This part closes the front of a small servo motor, mounts it on the machine and holds the front bearing. Distances run back from the mounting face; coordinates and angles are taken from the shaft's axis, seen from behind.

- Machine: 40 × 40 mm outline, pilot 30 h7 and 2.5 mm high, two M4 screws on a 46 mm circle at 45° and 225°
- Body: its front face lies at 5.8 mm, with a 36 mm bore 2.2 mm deep and an O-ring in its mouth. M2 threads at (17.5, 10.2) mm and every 90° from there
- Bearing 22 × 6 mm, from 2.8 to 8.8 mm; it must slide. A wave washer, 0.8 mm high when fitted, pushes it back with 16 N
- Shaft 10 mm here; room for an optional 10 × 20 mm seal
- Potted coil ends, 25 to 34.3 mm across, start at 3.9 mm
- Load: 164 N radial at the bearing, 1.1 N m reaction
- Coolant splash outside; 100,000 a year

The shape is full of pockets and steps, and 100,000 a year pay for a die, so it is die cast in A380. The pilot, joint face, spigot, seal seat and bearing bore are then turned, since casting can't hold their fits.

The bearing bore is 22.01 mm, which lets the outer ring slide. Its hub wall is 1.1 mm just ahead of the lead-in at its end; 164 N over 22 × 6 mm is only 1.2 MPa. The web between seal seat and bearing bore is 0.8 mm thick and carries just the washer's 16 N.

The spigot is 35.98 mm across and 1.8 mm long, so it stops short of the bore's step. Inside it, the outer edge of the cast room is turned out to 34.6 mm across and down to 3.6 mm. That clears the potted coils by 0.15 mm at their rim and 0.3 mm at their end.

Four pockets 2.3 mm deep sink the 1.6 mm screw heads 0.7 mm below the mounting face. They open to the edge. The two ears under the M4 screws are 4.7 mm thick.

CAD program (FreeCAD, mm):

```python
"""Front flange."""

import math
import FreeCAD as App
import Part
from FreeCAD import Vector

SIDE = 40
MOUNT_CIRCLE, MOUNT_HOLE, MOUNT_ANGLE = 46, 4.5, 45  # IEC-style 40 mm servo flange, two M4 bolts
RELIEF_R, LOBE_R = 3.9, 0.9  # room for the bolts' heads and key
BODY_SCREW = (17.5, 10.2)
CAST_DRAFT = 1.5
CORE_DRAFT = 4
STOCK = 0.4  # on cast faces that are turned
LEAD_IN, SMALL_R = 0.3, 0.8
SLIP = 0.02
SPIGOT_L, SPIGOT_BORE, ROOM_D = 1.8, 34.6, 34.1  # the spigot, its turned bore and the cast room behind
M2_CLEAR = 2.4
FLANGE_T, EAR_T, CORNER_R, CAST_EDGE = 5.8, 4.7, 2.2, 0.5
PILOT_D, PILOT_H = 30, 2.5  # 30 h7
FACE_GROOVE_IN, FACE_GROOVE_OUT, FACE_GROOVE_DEPTH = 22.4, 27.4, 1.6
SEAL_SEAT_D, SEAL_SEAT_FLOOR, SHAFT_HOLE = 20, 1.2, 11.2  # takes an optional 10 x 20 oil seal
POCKET_W, POCKET_DEPTH, POCKET_R = 5.5, 2.3, 0.7
HUB_D, HUB_DRAFT = 24.2, 2  # the bearing's hub
FLANGE_WALL, FRONT_BORE_FLOOR, FRONT_ROOM_AT = 3.2, 2, 3.6
BEARING = (10, 22, 6, 13.8, 3.2)  # 6900: bore, outside, width, inner ring's outside, ball; C = 2.7 kN gives 24,800 h at 3,000 rpm under 164 N
BEARING_PLAY = 0.01
WAVE_FITTED = 0.8
FRONT_BEARING_AT = FRONT_BORE_FLOOR + WAVE_FITTED
FRONT_HUB_END = FRONT_BEARING_AT + BEARING[2]
STATOR_D = 36
SLOT_FLOOR = 15.9

ORIGIN, Z_AXIS = Vector(0, 0, 0), Vector(0, 0, 1)


def polar(radius, angle):
    return (radius * math.cos(math.radians(angle)), radius * math.sin(math.radians(angle)))


def lean(height, angle):
    """How far a face that leans by angle moves over height."""
    return height * math.tan(math.radians(angle))


FRONT_SCREWS = [(BODY_SCREW[0], BODY_SCREW[1]), (-BODY_SCREW[1], BODY_SCREW[0]), (-BODY_SCREW[0], -BODY_SCREW[1]), (BODY_SCREW[1], -BODY_SCREW[0])]
MOUNT_HOLES = [polar(MOUNT_CIRCLE / 2, MOUNT_ANGLE + a) for a in (0, 180)]


def edge(*points):
    """A line through two points or an arc through three."""
    curve = Part.LineSegment(*points) if len(points) == 2 else Part.Arc(*points)
    return curve.toShape()


def half_section(points):
    """A face to revolve about z, from corners (radius, z) or (radius, z, corner radius)."""
    corners = [Vector(p[0], 0, p[1]) for p in points]
    path = []
    for i, p in enumerate(points):
        corner = corners[i]
        if len(p) == 2:
            path.append([corner])
            continue
        size = p[2]
        before = (corners[i - 1] - corner).normalize()
        after = (corners[(i + 1) % len(corners)] - corner).normalize()
        half = before.getAngle(after) / 2
        along = size / math.tan(half)
        middle = (before + after).normalize() * (size / math.sin(half) - size)
        path.append([corner + before * along, corner + middle, corner + after * along])
    edges = []
    for here, following in zip(path, path[1:] + path[:1]):
        if len(here) == 3:
            edges.append(edge(*here))
        edges.append(edge(here[-1], following[0]))
    return Part.Face(Part.Wire(edges))


def revolved(points):
    return half_section(points).revolve(ORIGIN, Z_AXIS, 360)


def four_times(quarter, z):
    """A closed outline at z from the lines and arcs of its first quarter."""
    edges = []
    for c, s in ((1, 0), (0, 1), (-1, 0), (0, -1)):
        for points in quarter:
            edges.append(edge(*[Vector(c * x - s * y, s * x + c * y, z) for x, y in points]))
    return Part.Wire(edges)


def plate_outline(z, inset=0):
    """The square with round corners."""
    half, centre = SIDE / 2 - inset, SIDE / 2 - CORNER_R
    middle = centre + polar(CORNER_R - inset, 45)[0]
    return four_times([
        [(half, -centre), (half, centre)],
        [(half, centre), (middle, middle), (centre, half)],
    ], z)


def body_outline(z, inset=0):
    """The square section with a round relief behind each corner of the flange."""
    centre = polar(MOUNT_CIRCLE / 2, MOUNT_ANGLE)[0]
    half, relief, lobe = SIDE / 2 - inset, RELIEF_R + inset, LOBE_R - inset
    # Each lobe touches the side and the relief
    across = SIDE / 2 - LOBE_R - centre
    down = math.sqrt((RELIEF_R + LOBE_R) ** 2 - across ** 2)
    lobe_x, lobe_y = centre + across, centre - down
    share = relief / (RELIEF_R + LOBE_R)
    touch = (centre + across * share, centre - down * share)
    dx, dy = polar(lobe, math.degrees(math.atan2(down, -across)) / 2)
    middle = (lobe_x + dx, lobe_y + dy)
    deepest = centre - polar(relief, 45)[0]
    return four_times([
        [(half, -lobe_y), (half, lobe_y)],
        [(half, lobe_y), middle, touch],
        [touch, (deepest, deepest), touch[::-1]],
        [touch[::-1], middle[::-1], (lobe_y, half)],
    ], z)


def slot(radius, z):
    x, y = BODY_SCREW
    end = x + POCKET_W
    return Part.Wire([
        edge(Vector(x, y + radius, z), Vector(x - radius, y, z), Vector(x, y - radius, z)),
        edge(Vector(x, y - radius, z), Vector(end, y - radius, z)),
        edge(Vector(end, y - radius, z), Vector(end + radius, y, z), Vector(end, y + radius, z)),
        edge(Vector(end, y + radius, z), Vector(x, y + radius, z)),
    ])


def edges_at(shape, z):
    return [e for e in shape.Edges if abs(e.CenterOfMass.z - z) < 0.001]


def screw_pocket():
    """The cored pocket of a flange screw, open to the edge."""
    mouth = POCKET_W / 2 + lean(POCKET_DEPTH + 1, CORE_DRAFT)
    pocket = Part.makeLoft([slot(mouth, -1), slot(POCKET_W / 2, POCKET_DEPTH)], True, True)
    return pocket.makeFillet(POCKET_R, edges_at(pocket, POCKET_DEPTH))


def spigot_bore(mouth, end):
    """What is turned out of a spigot, to clear the stator's resin."""
    return revolved([(SLOT_FLOOR, mouth), (SPIGOT_BORE / 2, mouth), (SPIGOT_BORE / 2, end), (SLOT_FLOOR, end)])


part = POCKET_DEPTH  # the die parts at the floor of the screw pockets
pilot, spigot, bore, seat = (PILOT_D - SLIP / 2) / 2, (STATOR_D - SLIP) / 2, (BEARING[1] + BEARING_PLAY) / 2, SEAL_SEAT_D / 2
hub, room = HUB_D / 2, ROOM_D / 2
spigot_end, groove_floor = FLANGE_T + SPIGOT_L, FACE_GROOVE_DEPTH - PILOT_H

plate = Part.makeLoft([
    plate_outline(-STOCK, lean(part + STOCK, CAST_DRAFT)),
    plate_outline(part),
    plate_outline(EAR_T, lean(EAR_T - part, CAST_DRAFT)),
], True, True)
plate = plate.makeFillet(CAST_EDGE + 1.5 * STOCK, edges_at(plate, -STOCK))
plate = plate.makeFillet(CAST_EDGE, edges_at(plate, EAR_T))
# Mounting face
plate = plate.cut(Part.makeBox(SIDE, SIDE, 1, Vector(-SIDE / 2, -SIDE / 2, -1)))
body = Part.makeLoft([body_outline(part), body_outline(FLANGE_T, lean(FLANGE_T - part, CAST_DRAFT))], True, True)

# Pilot in front; spigot and bearing hub behind
core = revolved([(0, -PILOT_H), (pilot - LEAD_IN, -PILOT_H), (pilot, LEAD_IN - PILOT_H), (pilot, 0), (spigot, 0),
                 (spigot, spigot_end - LEAD_IN), (spigot - LEAD_IN / 4, spigot_end), (hub + 1, spigot_end),
                 (hub + 1, FRONT_HUB_END), (0, FRONT_HUB_END)])
flange = plate.fuse(body).fuse(core).removeSplitter()

cutters = [
    revolved([(hub, FRONT_HUB_END), (hub + lean(FRONT_HUB_END - FLANGE_WALL, HUB_DRAFT), FLANGE_WALL, SMALL_R),
              (room - lean(spigot_end - FLANGE_WALL, CORE_DRAFT), FLANGE_WALL, SMALL_R), (room, spigot_end), (room, FRONT_HUB_END)]),
    spigot_bore(spigot_end, FRONT_ROOM_AT),
]
# Groove between pilot and seal boss
slope = lean(FACE_GROOVE_DEPTH, 2 * CORE_DRAFT)
cutters.append(revolved([(FACE_GROOVE_IN / 2, -PILOT_H), (FACE_GROOVE_IN / 2 + slope, groove_floor, 0.6),
                         (FACE_GROOVE_OUT / 2 - slope, groove_floor, 0.6), (FACE_GROOVE_OUT / 2, -PILOT_H)]))
# Seal seat, shaft hole and bearing bore
cutters.append(revolved([(0, -PILOT_H), (seat + LEAD_IN, -PILOT_H), (seat, LEAD_IN - PILOT_H), (seat, SEAL_SEAT_FLOOR), (SHAFT_HOLE / 2, SEAL_SEAT_FLOOR),
                         (SHAFT_HOLE / 2, FRONT_BORE_FLOOR), (bore, FRONT_BORE_FLOOR), (bore, FRONT_HUB_END - LEAD_IN), (bore + LEAD_IN, FRONT_HUB_END),
                         (0, FRONT_HUB_END)]))
# Screw pockets, open to the edge
pocket = screw_pocket()
cutters += [pocket.rotated(ORIGIN, Z_AXIS, a) for a in (0, 90, 180, 270)]
for x, y in MOUNT_HOLES:
    r = MOUNT_HOLE / 2
    cutters.append(Part.makeCone(r + lean(part + 1, CAST_DRAFT * 2), r, part + 1, Vector(x, y, -1)))
    cutters.append(Part.makeCone(r, r + lean(EAR_T - part, CAST_DRAFT * 2), EAR_T - part, Vector(x, y, part)))
for x, y in FRONT_SCREWS:
    cutters.append(Part.makeCylinder(M2_CLEAR / 2, FLANGE_T + 2, Vector(x, y, -1)))

for cutter in cutters:
    flange = flange.cut(cutter)

result = flange.removeSplitter()
Part.show(result)
```
